Design the outline and drilling of the board that drives four coils in a desk cube. It stands upright in a bracket. Datum: middle of the bracket's bay on the board's back; x right, y up, seen from the part side, mm.

- Bracket: a groove 2.1 wide holds the lower edge at y = -25, from x = -22 to 22.5. Screws of 2.2 mm at (-18.5, -20.5) and (-18.5, 1.5).
- The bracket's hood has its roof at y = 11.8, right of x = 6.5. The board slides in from the left; above the roof, y = 30 is free.
- Switch on the back at (-6.5, 9.5): three pins 0.8 x 1.3, 4.7 apart along x.
- Four coil sockets, 5.9 x 4.5, with two 0.5 mm square pins 2.0 apart; plugged by hand from below.
- One battery socket: two 0.64 mm square pins, 2.5 apart.
- At least 1,700 mm² for the circuit; 20 a year.

The groove fixes the width at 44 mm. A height of 50 mm gives room for the circuit, but the hood's roof is in the way on the right. The corner above y = 10 and right of x = 6 is therefore cut away, which clears the roof by 1.8 mm and leaves about 1,960 mm².

FR4 of 1.6 mm runs in the 2.1 mm groove with 0.5 mm of play. All corners are rounded to 1.5 mm, the inner one too, so a router can cut the outline.

The coil sockets form a low block of two by two, within reach from below. They are 7.5 mm apart across and 8 mm up, which leaves gaps of 1.6 and 3.5 mm. The battery socket sits apart from them, at the upper left.

Holes follow the pins' diagonals: 0.75 mm for 0.71, 1.0 for 0.91 and 1.8 for 1.53. The screw holes are 2.7 mm, so the 2.2 mm screws pass freely and bite only in the bracket.

The model, in build123d:

```python
"""Board."""

from build123d import *

BOARD_W, BOARD_H, BOARD_T, BOARD_R = 44, 50, 1.6, 1.5
SHOULDER = (6, 10)                  # the upper right corner is cut away from here, to pass under the hood
SCREW_AT = [(-18.5, -20.5), (-18.5, 1.5)]
SCREW_HOLE = 2.7
BATTERY_SOCKET_AT = (-14, 20)
COIL_SOCKET_AT = [(-13.5, -6), (-6, -6), (-6, -14), (-13.5, -14)]   # coils 1 to 4
PH = dict(pitch=2.0, pin=0.5, hole=0.75, length=5.9, behind=1.7, before=2.8, high=6, mated=8)
XH = dict(pitch=2.5, pin=0.64, hole=1.0, length=7.4, behind=2.35, before=3.4, high=7, mated=9.8)
SWITCH_AT = (-6.5, 9.5)
SWITCH_PITCH = 4.7
SWITCH_HOLE = 1.8


def pins(at, pitch, count):
    """A row of pins about a place on the board, pin 1 on the left."""
    return [(at[0] + (k - (count - 1) / 2) * pitch, at[1]) for k in range(count)]


with BuildPart() as board:
    with BuildSketch() as outline:
        Rectangle(BOARD_W, BOARD_H)
        with Locations(SHOULDER):
            Rectangle(BOARD_W, BOARD_H, align=(Align.MIN, Align.MIN), mode=Mode.SUBTRACT)
        fillet(outline.vertices(), BOARD_R)
    extrude(amount=BOARD_T)
    with Locations(SCREW_AT):
        Hole(SCREW_HOLE / 2)
    with Locations(pins(BATTERY_SOCKET_AT, XH["pitch"], 2)):
        Hole(XH["hole"] / 2)
    with Locations([pin for at in COIL_SOCKET_AT for pin in pins(at, PH["pitch"], 2)]):
        Hole(PH["hole"] / 2)
    with Locations(pins(SWITCH_AT, SWITCH_PITCH, 3)):
        Hole(SWITCH_HOLE / 2)

result = board.part
```
